Design the upper half of a wind turbine's generator case. Datum: the stator's top face; heights in mm, all parts coaxial.

- Stator: 130 ±0.06 across, 30 ±0.25 long. Four M5 x 75 screws on a 142 circle clamp it between both halves with about 14 kN. They run into a tapped plate under the lower half, from -46.5 to -52.9, and a 4.7 mm nut below it.
- Lower half: 145 across, rim at -15.3. Its spigot, 141.98 across, ends at -12 and carries a 3 mm gasket, to be squeezed to 2.4.
- Winding: from radius 41 out to 60.3, up to +11.6.
- Bearing 47 x 12 from +5.5, with 1.5 above it for a wave washer. It takes 1.8 kN sideways in a storm and must line up with the lower half's.
- Shaft 25 across; seal 35 x 6, from +19.5.
- A 150 mm hub turns at +28.5.

The generator loses up to 360 W, through both halves' walls. Outdoors, IP54; the whole head may weigh 14 kg. Yearly need: 5,000.

Ribs, bosses and a light wall that conducts heat, 5,000 times a year, point to die-cast aluminium. The seats are then bored in one chucking, which keeps the bearing in line with the spigot's recess.

The rim stops 0.6 mm above the lower one. If the rims met, a short stator would sit loose; with this gap even one 0.25 mm short is still clamped. The 142 mm recess leaves 2.4 mm for the gasket behind the open seam. The wall is about 4 mm, but only 1.5 round that recess.

Thirty-two ribs, 3.9 to 4.6 mm wide, hold the stator and lead its heat to the wall. Heat-conducting paste must fill the 0.08 mm of play round it. Their ledges overlap it by 2.5 mm: 14 kN over some 340 mm² is about 40 MPa.

Six gussets brace the bearing's boss against the 1.8 kN. The roof, 3.5 to 4 mm thick, rises 3 mm toward the middle to shed rain. A raised collar round the shaft ends 2 mm under the hub, which shelters the seal.

The model, in build123d:

```python
"""Upper housing. Heights count from the lower half's underside; the stator's top face, the brief's datum, is at z = 46.5."""

import functools
import math
from build123d import *

LEAD_IN = 0.5  # chamfer on seats
CASE_D, CASE_H, CASE_WALL, CASE_FLOOR = 145, 63, 4, 3.5  # wall and floor
CASE_DRAFT, CORE_DRAFT, PIN_DRAFT, CASE_ROUND, ROOF_ROUND, CAST_FILLET = 1, 2, 2.5, 1, 2, 1.5
CAST_STOCK, CORE_STOCK = 0.5, 0.3  # left for machining on faces, and at the mouths of cored bores
SEAM_Z, SEAM_GAP = CASE_H / 2, 0.6  # the seam stays open, so that the screws clamp the stator between the halves' ledges
UPPER_LIP = SEAM_Z + SEAM_GAP / 2
REGISTER_D = 142
REGISTER_H = 3
REGISTER_EDGE = 0.3
GASKET_ROOM = 2.4
REGISTER_TOP = SEAM_Z + REGISTER_H
RECESS_TOP, ROOM_R = REGISTER_TOP + GASKET_ROOM, CASE_D / 2 - CASE_WALL
UPPER_CAST_H = CASE_H - UPPER_LIP + CAST_STOCK
UPPER_RIM = Plane.XY.offset(CASE_H - UPPER_CAST_H)
CROWN, EXIT_FOOT_D, EXIT_D, EXIT_Z, EXIT_BLEND, EXIT_BORE = 3, 59, 44, 73, 6, 30  # the raised shaft exit under the hub
BOLTS, BOLT_PCD, BOLT_HOLE_D = 4, 142, 5.5
BOSS_D, BOSS_BLEND = 12.5, 6
BOLT_BORE_D, BOLT_SEAT_Z, BOSS_INNER_D = 9, 58, 10.5
SEAT_RIBS, SEAT_RIB_W, SEAT_RIB_R, SEAT_RIB_ROOT = 8, 3.5, 63, 2.5  # ribs that carry the stator and take its heat, from one boss to the next
SEAT_RIB_STEP = 360 / BOLTS / (SEAT_RIBS + 1)
GUSSETS, GUSSET_W, GUSSET_R, GUSSET_H = 6, 3.5, 37, 9  # round the bearing's boss; they end short of the winding
STATOR_D = 130
STACK_L = 30
LOWER_PLAY = 0.08
UPPER_PLAY = 0.16
LOWER_STATOR_SEAT, UPPER_STATOR_SEAT = STATOR_D + LOWER_PLAY, STATOR_D + UPPER_PLAY
STACK_TOP = SEAM_Z + STACK_L / 2
HEAD_OUT = 60
UPPER_BEARING, UPPER_BEARING_Z = (25, 32, 47, 12), 52  # 6005
UPPER_BEARING_TOP = UPPER_BEARING_Z + UPPER_BEARING[3]
BOSS_WALL = 3.5
WAVE_GAP = 1.5
SEAL_D, SEAL_H, SEAL_Z = 35, 6, 66  # lip seal 25 x 35 x 6
WAVE_SEAT_Z, SEAL_TOP = UPPER_BEARING_TOP + WAVE_GAP, SEAL_Z + SEAL_H


def tan(degrees):
    return math.tan(math.radians(degrees))


def half_section(*corners):
    """A closed outline of (radius, height) corners on the XZ plane; a third number rounds its corner, or chamfers it if negative."""
    with BuildSketch(Plane.XZ) as section:
        with BuildLine():
            Polyline(*[corner[:2] for corner in corners], close=True)
        make_face()
        for r, z, size in (corner for corner in corners if len(corner) == 3):
            vertex = section.vertices().sort_by_distance((r, z))[0]
            if size > 0:
                fillet(vertex, size)
            else:
                chamfer(vertex, -size)
    return section.sketch


def drafted(sketch, height, angle):
    """A prism that stands on a sketch; its sides lean in by the angle, or out if that is negative."""
    with BuildPart() as prism:
        extrude(sketch, height, dir=(0, 0, 1))
        draft(prism.faces().filter_by(Plane.XY, reverse=True), Plane.XY, angle)
    return prism.part


def case_outline(inset):
    """The housing from above: a circle with four screw bosses."""
    with BuildSketch() as outline:
        Circle(CASE_D / 2 - inset)
        with PolarLocations(BOLT_PCD / 2, BOLTS):
            Circle(BOSS_D / 2 - inset)
        fillet(outline.vertices().filter_by(lambda v: abs(math.hypot(v.X, v.Y) - CASE_D / 2 + inset) < 0.01), BOSS_BLEND + inset)
    return outline.sketch


def room_outline():
    """The inside of the housing at its seam: four screw bosses, and the stator's ribs between them."""
    with BuildSketch() as outline:
        Circle(ROOM_R)
        with PolarLocations(BOLT_PCD / 2, BOLTS):
            Circle(BOSS_INNER_D / 2, mode=Mode.SUBTRACT)
        for k in range(SEAT_RIBS):
            with PolarLocations(SEAT_RIB_R, BOLTS, (k + 1) * SEAT_RIB_STEP):
                RectangleRounded(2 * (ROOM_R - SEAT_RIB_R), SEAT_RIB_W, CASE_ROUND, align=(Align.MIN, Align.CENTER), mode=Mode.SUBTRACT)
        fillet(outline.vertices().filter_by(lambda v: abs(math.hypot(v.X, v.Y) - ROOM_R) < 0.01), SEAT_RIB_ROOT)
    return outline.sketch


def cored(d, mouth, floor, angle=CORE_DRAFT):
    """The two corners of a cored bore that will be machined to d: drafted, with stock on its wall."""
    r = d / 2 - CORE_STOCK
    return (r, mouth), (r - abs(floor - mouth) * tan(angle), floor)


def case_half(height, ledge, edge, recess=0):
    """What both castings share, from their rim at z = 0 on: a drafted pot with screw bosses and a rounded edge, and ribs for the stator, stepped at the depth ledge."""
    pot, room = drafted(case_outline(0), height, CASE_DRAFT), drafted(room_outline(), height - CASE_FLOOR, CORE_DRAFT)
    (mouth, corner), (rim, step) = cored(LOWER_STATOR_SEAT, recess, ledge), cored(REGISTER_D, 0, recess, 2 * PIN_DRAFT)
    seat = half_section((0, 0), *([rim, (*step, CASE_ROUND)] if recess else []), mouth, (*corner, CASE_ROUND), (0, ledge))
    with BuildPart() as core:
        add(room)
        fillet(core.edges().group_by(Axis.Z)[-1], CASE_ROUND)
        revolve(seat, Axis.Z)
    with BuildPart() as half:
        add(pot)
        fillet(half.edges().group_by(Axis.Z)[-1], edge)
        add(core.part, mode=Mode.SUBTRACT)
    return half.part


def screw_core(rim, seat, bore_top=None):
    """The two tapered pins that meet in the middle of a screw boss; the outer one may carry the lead of a counterbore."""
    mouth, waist = cored(BOLT_HOLE_D, rim, (rim + seat) / 2, PIN_DRAFT)
    bore = cored(BOLT_BORE_D, bore_top, seat, 2 * PIN_DRAFT)[::-1] if bore_top else ()
    section = half_section((0, rim), mouth, waist, (mouth[0], seat), *bore, (0, bore_top or seat))
    with BuildPart() as pins:
        revolve(section, Axis.Z)
    return pins.part


def braced(section, boss, foot):
    """The round middle of a housing, with drafted gussets round its bearing boss; they rise from the plane foot, which lies in the metal."""
    with BuildSketch() as outline:
        with Locations((boss - 1, 0)):
            Rectangle(GUSSET_R - boss + 2, GUSSET_W, align=(Align.MIN, Align.CENTER))
    wall = drafted(outline.sketch, GUSSET_H + 1, 2 * CORE_DRAFT)
    with BuildPart() as web:
        add(wall)
        split(bisect_by=Plane((GUSSET_R, 0, 0), z_dir=(-GUSSET_H, 0, boss - 1 - GUSSET_R)))
    with BuildPart() as middle:
        revolve(section, Axis.Z)
        with Locations(foot):
            with PolarLocations(0, GUSSETS, 180 / GUSSETS):
                add(web.part)
        fillet(middle.edges(Select.NEW), CASE_ROUND)
    return middle.part


def seat_cut(d, mouth, floor, edge=LEAD_IN):
    """A bored seat with a lead-in, from its mouth to its shoulder."""
    return [(d / 2 + edge, mouth), (d / 2, mouth + math.copysign(edge, floor - mouth)), (d / 2, floor)]


UPPER_SEATS = (*seat_cut(REGISTER_D, UPPER_LIP, RECESS_TOP, REGISTER_EDGE), *seat_cut(UPPER_STATOR_SEAT, RECESS_TOP, STACK_TOP))


@functools.cache
def upper_casting():
    """The upper housing as it leaves the die: its roof is crowned to shed rain."""
    boss, ceiling, eaves = UPPER_BEARING[2] / 2 + BOSS_WALL, CASE_H - CASE_FLOOR, (BOLT_PCD - BOSS_D) / 2
    bearing = cored(UPPER_BEARING[2], UPPER_BEARING_Z, WAVE_SEAT_Z - CAST_STOCK, PIN_DRAFT)
    seal = cored(SEAL_D, WAVE_SEAT_Z - CAST_STOCK, SEAL_TOP - CAST_STOCK, 2 * CORE_DRAFT)
    section = half_section(
        bearing[0], (boss, UPPER_BEARING_Z, CASE_ROUND), (boss + LEAD_IN, ceiling + CROWN, CAST_FILLET), (HEAD_OUT, ceiling), (HEAD_OUT + 1, ceiling),
        (eaves, CASE_H), (EXIT_FOOT_D / 2, CASE_H + CROWN, EXIT_BLEND), (EXIT_D / 2, EXIT_Z, CAST_FILLET),
        *cored(EXIT_BORE, SEAL_TOP - CAST_STOCK, EXIT_Z, 4 * CORE_DRAFT)[::-1], (*seal[1], CASE_ROUND), seal[0], (*bearing[1], CASE_ROUND))
    roof = braced(section, boss, Plane((0, 0, ceiling + CROWN + 1), x_dir=(1, 0, 0), z_dir=(0, 0, -1)))
    pot = case_half(UPPER_CAST_H, STACK_TOP - UPPER_LIP, ROOF_ROUND, RECESS_TOP - UPPER_LIP)
    pins = screw_core(CASE_H - UPPER_CAST_H, BOLT_SEAT_Z + CAST_STOCK, CASE_H)
    with BuildPart() as casting:
        with Locations(UPPER_RIM):
            add(pot)
        Hole(HEAD_OUT + LEAD_IN)
        add(roof)
        with PolarLocations(BOLT_PCD / 2, BOLTS):
            add(pins, mode=Mode.SUBTRACT)
    return casting.part


UPPER_BORES = (*seat_cut(UPPER_BEARING[2], UPPER_BEARING_Z, WAVE_SEAT_Z), *seat_cut(SEAL_D, WAVE_SEAT_Z, SEAL_TOP), (EXIT_BORE / 2, SEAL_TOP), (EXIT_BORE / 2, EXIT_Z))

casting = upper_casting()
stator_seat = half_section((HEAD_OUT, UPPER_LIP), *UPPER_SEATS, (HEAD_OUT, STACK_TOP))
bores = half_section((0, UPPER_BEARING_Z), *UPPER_BORES, (0, EXIT_Z))
with BuildPart() as housing:
    add(casting)
    split(bisect_by=Plane.XY.offset(UPPER_LIP))
    revolve(stator_seat, Axis.Z, mode=Mode.SUBTRACT)
    revolve(bores, Axis.Z, mode=Mode.SUBTRACT)
    with Locations((0, 0, CASE_H)):
        with PolarLocations(BOLT_PCD / 2, BOLTS):
            CounterBoreHole(BOLT_HOLE_D / 2, BOLT_BORE_D / 2, CASE_H - BOLT_SEAT_Z)

result = housing.part
```
